Inside the turning cap of a vacuum gauge, this part carries the electronics and three contact springs; it rests on a foam pad (Ø46 × Ø38, 13 N) whose top is the datum, and turns on a Ø32 sleeve that ends 3.5 mm up. The cap drives it and holds it down through sixteen ribs, 0.9 mm wide, with tips 2 mm up and inner edges at radius 34.7, at 20° steps from -60° to 240°; while being fitted, the cap's Ø71.7 bead passes over it. A circuit board's underside lies 16.5 mm up, with M3 screw points at radius 27.5 and 105°, 220° and 320°. Under each point a 0.38 mm leaf spring, pointing 26° clockwise of the line to the axis, must be aimed by two Ø1.65 holes 5.25 mm either side of the screw and pushes up with 7.4 N at most; the board has Ø3.2 holes above them. Yearly need: 3,000.

One moulding in PC-ABS V0 can be bearing, key and board carrier at once, and all of it opens in one direction.

- **Bearing:** a hub of Ø32.3 turns on the sleeve with about 0.15 mm all round. A 2 mm floor rests on the pad.
- **Key:** the rim is Ø71.5, just inside the cap's bead. Its slots are 1.3 mm wide at the foot and flare to 4 mm at the top, so the ribs find them blind. The ribs end on the floor.
- **Posts:** three, Ø8 at the top and 16.12 mm high, which with the spring's 0.38 makes 16.5. Each has a Ø4 hole for an M3 heat-set insert, leaving a 2 mm wall.
- **Springs:** a narrow ear on either side of each post carries a stud, moulded as a plain Ø1.5 pin. Staked over once the spring is on, the heads are Ø2.4 and 0.9 high, and fit the board's holes. They can't be moulded so: the heads would be undercut, and 0.75 mm too wide for the springs' Ø1.65 holes. Each pin stands 2.7 mm above the post: 0.38 for the spring and 2.3 to fill the 4.1 mm³ head.

The model, in build123d:

```python
"""Chassis, drawn as moulded, with its studs still plain pins."""

from math import radians, tan
from build123d import *

WALL = 2
ROOT_R = 0.8
DRAFT = 0.6
KEY_ANGLES = range(-60, 241, 20)  # none at 260 and 280 degrees, so that the cap fits one way only
KEY_SLOT, KEY_MOUTH = 1.3, 4  # the slots flare upward to lead the cap's ribs in
CHASSIS_Z, CHASSIS_D, CHASSIS_RIM_H, HUB_BORE, HUB_H = 68.5, 71.5, 8.5, 32.3, 4.5
POST_ANGLES, POST_R, POST_D = (105, 220, 320), 27.5, 8
INSERT_D, SEAT_L = 4, 7  # standard hole of an M3 heat-set insert, whose knurl melts into the wall
SCREW_D = 3
SUPPLY_Z = 85
SPRING_T = 0.38
SPRING_SKEW = 26
STUD_D = 1.5
STUD_Y = 5.25
STUD_L = 2.7  # passes the spring, and leaves enough to stake into a head of 2.4 x 0.9
POST_TOP = SUPPLY_Z - SPRING_T
UP = (Align.CENTER, Align.CENTER, Align.MIN)
DOWN = (Align.CENTER, Align.CENTER, Align.MAX)


def lean(length, angle=DRAFT):
    return length * tan(radians(angle))


def turned(*points, rounds=(), arc=360):
    """A section of (radius, height) points revolved about z; rounds lists (corner, radius)."""
    with BuildPart() as body:
        with BuildSketch(Plane.XZ) as section:
            Polygon(*points, align=None)
            for corner, radius in rounds:
                fillet(section.vertices().sort_by_distance(corner)[0], radius)
        revolve(axis=Axis.Z, revolution_arc=arc)
    return body.part


def blade(points, depth, angle):
    """An outline that hangs from z = 0 and narrows downward by its draft."""
    with BuildPart() as body:
        with BuildSketch():
            Polygon(*points, align=None)
        extrude(amount=depth, taper=angle)
        mirror(about=Plane.XY, mode=Mode.REPLACE)
    return body.part


def spoke(inner, outer, width):
    return (inner, -width / 2), (outer, -width / 2), (outer, width / 2), (inner, width / 2)


POSTS = [Rot(Z=a) * Pos(POST_R) for a in POST_ANGLES]
SPRINGS = [post * Rot(Z=180 - SPRING_SKEW) for post in POSTS]
STUDS = [(0, -STUD_Y), (0, STUD_Y)]

hub, rim, slant, post_h = HUB_BORE / 2, CHASSIS_D / 2, lean(CHASSIS_RIM_H), POST_TOP - CHASSIS_Z
root = (POST_D / 2 + lean(post_h), WALL)
post = turned((0, 0), (root[0] + 1, WALL), root, (POST_D / 2, post_h), (0, post_h), rounds=[(root, ROOT_R)])
with BuildPart() as chassis:
    add(turned((hub, 0), (rim, 0), (rim - slant, CHASSIS_RIM_H), (rim - WALL + slant, CHASSIS_RIM_H), (rim - WALL, WALL),
               (hub + WALL, WALL), (hub + WALL - lean(HUB_H), HUB_H), (hub + lean(HUB_H), HUB_H),
               rounds=[((rim - WALL, WALL), ROOT_R), ((hub + WALL, WALL), ROOT_R)]))
    with BuildSketch(*[Rot(Z=a) * Plane.YZ.offset(rim).location for a in KEY_ANGLES]):
        Polygon((-KEY_SLOT / 2, WALL), (KEY_SLOT / 2, WALL), (KEY_MOUTH / 2, CHASSIS_RIM_H), (-KEY_MOUTH / 2, CHASSIS_RIM_H),
                align=None)
    extrude(amount=1.5 * WALL, both=True, mode=Mode.SUBTRACT)
    with Locations(SPRINGS):
        ear = STUD_Y + WALL / 2 + lean(post_h)
        add(blade(spoke(-ear, ear, WALL + lean(post_h)), post_h, DRAFT), rotation=(180, 0, 90))
        with Locations((0, 0, post_h)), Locations(STUDS):
            Cylinder(STUD_D / 2, STUD_L, align=UP)
    with Locations(POSTS):
        add(post)
        with Locations((0, 0, post_h)):
            Cone((INSERT_D - lean(SEAT_L)) / 2, (INSERT_D + lean(SEAT_L)) / 2, SEAT_L, align=DOWN, mode=Mode.SUBTRACT)
        with Locations((0, 0, WALL)):
            Cone(SCREW_D / 2, SCREW_D / 2 + lean(post_h), post_h - WALL, align=UP, mode=Mode.SUBTRACT)

result = chassis.part
```
